- Rear half of a planet carrier; the output flange is the front half, its flat face 7.5 mm ahead. Datum z = 0 is the plane where the planets' thrust washers bear.
- Three planets, 19 mm over the teeth, on radius 12 at 90, 210 and 330°.
- Their hardened 4 mm pins run from z = −2.5 into the flange and must not drift. Each carries 750 N at peak, half of it here.
- The flange offers M3 screws on radius 13 at 30, 150 and 270°, reaching back to z = 2.3.
- A ball bearing for the sun gear, 10 mm outside, fills z = −2.5 to 0.
- A faster carrier turns behind z = −3.3; its 7.8 mm hub reaches z = −2.5.
- The ring gear's teeth leave 41.1 mm.
- Greased gearbox. 3,000 a year.

The two carrier halves must act as one, so this plate has three posts that reach the flange between the planets. It is turned from 7075-T6, 33 mm across, and the planet bays are milled out 0.5 mm clear of the teeth.

The posts are 7.5 mm high and tapped M3. At peak they pass 13.5 N m, or 346 N each at radius 13.

The disc is 3 mm thick, which leaves 0.3 mm to the faster carrier. Pin seats are reamed to 3.98 mm for a press fit, and a 3.6 mm ledge at the bottom stops each pin. Pressure on the seat is about 50 MPa (375 / (4 × 1.9)). As the pins are tight in the flange too, the three seats are held to a 0.012 mm position zone.

The sun's bearing sits in the centre against a 0.5 mm lip with an 8.8 mm opening, which clears the hub.

The model, in CadQuery:

```python
"""Carrier plate. Here z = 0 is its rear face; the brief's datum, where the thrust washers bear, is at z = 3."""

from math import cos, radians, sin
import cadquery as cq

SEAT = 0.005  # interference of a bearing ring that shoulders hold as well
PRESS = 0.02  # interference of pins, hubs and splines
EDGE = 0.2
LEAD = 0.3
SUN_BEARING = (6, 10, 2.5, 7.2)
M2 = 0.5
SUN2 = 12
PLANET2 = 36
ORBIT2 = M2 * (SUN2 + PLANET2) / 2
FACE2 = 7
PIN2_D = 4
PIN2_SEAT = 2.5
PIN2_LEDGE_D = 3.6
PIN2_ANGLES, POST_ANGLES = (90, 210, 330), (30, 150, 270)
WASHER_T = 0.15
END_PLAY = 0.1
SIDE_ROOM = WASHER_T + END_PLAY
ROOM2 = FACE2 + 2 * SIDE_ROOM
POST_SCREW_R = 13
CARRIER2_D, CARRIER2_T, POST_BORE, POST_W, POST_GAP, SUN_LIP_D = 33, 3, 21, 9, 0.5, 8.8


def polar(radius, angle):
    return radius * cos(radians(angle)), radius * sin(radians(angle))


def tip_d(module, teeth):
    return module * (teeth + 2)


def chamfered(corners):
    """The points (radius, z) of a turned outline, with its chamfers."""
    points = [cq.Vector(corner[0] / 2, corner[1]) for corner in corners]
    outline = []
    for k, (corner, point) in enumerate(zip(corners, points)):
        neighbours = (points[k - 1], points[(k + 1) % len(points)])
        outline += [point + (other - point).normalized() * corner[2] for other in neighbours] if len(corner) > 2 else [point]
    return [(point.x, point.y) for point in outline]


CARRIER2_L = CARRIER2_T + ROOM2
CARRIER2_PROFILE = [(SUN_LIP_D, 0), (CARRIER2_D, 0, LEAD), (CARRIER2_D, CARRIER2_L, EDGE), (POST_BORE, CARRIER2_L, EDGE), (POST_BORE, CARRIER2_T),
                    (SUN_BEARING[1] - SEAT, CARRIER2_T, LEAD), (SUN_BEARING[1] - SEAT, CARRIER2_T - SUN_BEARING[2]), (SUN_LIP_D, CARRIER2_T - SUN_BEARING[2])]
PLANET_BAY_D = tip_d(M2, PLANET2) + 2 * POST_GAP
PIN2_REAMED = PIN2_SEAT - LEAD + (PIN2_D - PIN2_LEDGE_D) / 2


def planet_bay():
    """The room between two posts, on +x."""
    apex = POST_W / 2 / sin(radians(60))
    x, y = polar(CARRIER2_D, 60)
    return (
        cq.Workplane("XY", origin=(0, 0, CARRIER2_T))
        .polyline([(apex, 0), (apex + x, -y), (apex + x, y)])
        .close()
        .extrude(ROOM2)
        .moveTo(ORBIT2, 0)
        .circle(PLANET_BAY_D / 2)
        .extrude(ROOM2)
    )


plate = cq.Workplane("XZ").polyline(chamfered(CARRIER2_PROFILE)).close().revolve(360, (0, 0), (0, 1))
for angle in PIN2_ANGLES:
    plate = plate.cut(planet_bay().rotate((0, 0, 0), (0, 0, 1), angle))

pins = [polar(ORBIT2, angle) for angle in PIN2_ANGLES]
plate = (  # reamed seats; the pins are pressed in until their chamfers meet the ledges
    plate.copyWorkplane(cq.Workplane("XY", origin=(0, 0, CARRIER2_T)))
    .pushPoints(pins)
    .cskHole(PIN2_D - PRESS, PIN2_D + 2 * LEAD, 90, depth=PIN2_REAMED)
    .pushPoints(pins)
    .hole(PIN2_LEDGE_D)
)
plate = (
    plate.copyWorkplane(cq.Workplane("XY", origin=(0, 0, CARRIER2_L)))
    .pushPoints([polar(POST_SCREW_R, angle) for angle in POST_ANGLES])
    .hole(3)
)

result = plate
```
